This wheel drives a rubber track by the lugs on its inside, at about 0.5 m/s from a shaft turning at 138 rpm; torque is 2 N·m in normal work and 5 N·m in a jam. The lugs are 19.02 mm apart along a cord that lies 1.3 mm outside the band's inner face. They are 8.9 mm thick at that face, 6.5 mm high and up to 25.3 mm wide. The shaft's hub has an 18 mm pilot and a 42 mm flange with three M4 threads on a 34 mm circle; the flange's outer face is 6.5 mm outboard of the track's centre plane. A fixed bearing housing, 34 mm across, ends 0.5 mm inboard of that plane. Frame plates are cut back to 37 mm radius round the shaft. Silt and water get everywhere. Quantity: 300 a year.

Twelve teeth give 12 · 0.01902 · 138 / 60 = 0.52 m/s. They put the band's inner face at 12 · 19.02 / 2π − 1.3 = 35 mm radius, inside the plates' 37 mm; thirteen would need 38.

The wheel is 24 mm wide and centred on the track, so the pull stays in line with the band. The bearing housing lies in the way, so the back is bored out to 43 mm, which clears both housing and flange. That leaves a 5.5 mm web on the hub and a 6 mm rim under the tooth gaps.

Each gap has a round bottom of 4 mm radius, 1 mm below the lug's tip. Its flanks lean by only 11 degrees, so the drive force hardly pushes the lug out. The tooth tips are rounded to 1 mm to spare the rubber.

Acetal needs no grease and doesn't rust. In a jam each screw takes 5,000 / (3 · 17) = 98 N, or 4.5 MPa on the web. The blank is turned and drilled, then the gaps are milled.

The part in CadQuery (millimetres):

```python
"""Sprocket. Its z points into the recess, from the outer face."""

import math
import cadquery as cq

CLEAR = {2: 2.4, 3: 3.4, 4: 4.5, 5: 5.5, 6: 6.6}
TRACK_X = 147
SPROCKET_D = 70
SPROCKET_W = 24
TEETH = 12
TOOTH_R = 1
GAP_R = 4
GAP_AT = 31.5
GAP_MOUTH = 10
HUB_FLANGE_X = (TRACK_X + 0.5, TRACK_X + 6.5)
HUB_FLANGE_D = 42
HUB_PILOT = 18
SPROCKET_X, SPROCKET_PCD = TRACK_X + SPROCKET_W / 2, 34


def polar(r, degrees, centre=(0, 0)):
    return centre[0] + r * math.cos(math.radians(degrees)), centre[1] + r * math.sin(math.radians(degrees))


def ring_of(d, count, start=0):
    return [polar(d / 2, start + k * 360 / count) for k in range(count)]


SPROCKET_HOLES = ring_of(SPROCKET_PCD, 3, 15)


def tooth_gap():
    """A round root with straight flanks, tangent to it, that open past the rim."""
    mouth = SPROCKET_D / 2 + 1
    root, lip, lip_r = (GAP_AT, 0), (mouth + 0.5, GAP_MOUTH / 2 - 0.5), 0.5
    flank = math.degrees(math.atan2(lip[1], lip[0] - GAP_AT) + math.acos((GAP_R - lip_r) / math.dist(root, lip)))
    x0, y0 = polar(GAP_R, flank, root)
    x1, y1 = polar(lip_r, flank, lip)
    return (
        cq.Workplane("XY")
        .moveTo(x1, y1)
        .lineTo(x0, y0)
        .threePointArc((GAP_AT - GAP_R, 0), (x0, -y0))
        .lineTo(x1, -y1)
        .close()
        .extrude(SPROCKET_W)
    )


sprocket = cq.Workplane("XY").circle(SPROCKET_D / 2).extrude(SPROCKET_W)
gap = tooth_gap()
for k in range(TEETH):
    sprocket = sprocket.cut(gap.rotate((0, 0, 0), (0, 0, 1), k * 360 / TEETH))

# tooth tips
sprocket = (
    sprocket.edges("|Z")
    .filter(lambda e: abs(math.hypot(e.Center().x, e.Center().y) - SPROCKET_D / 2) < 0.01)
    .fillet(TOOTH_R)
)

# hub recess, pilot and screw holes
sprocket = (
    sprocket.faces(">Z")
    .workplane(origin=(0, 0, SPROCKET_W))
    .cboreHole(HUB_PILOT, HUB_FLANGE_D + 1, SPROCKET_W - (SPROCKET_X - HUB_FLANGE_X[1]))
    .pushPoints(SPROCKET_HOLES)
    .hole(CLEAR[4])
)

result = sprocket
```
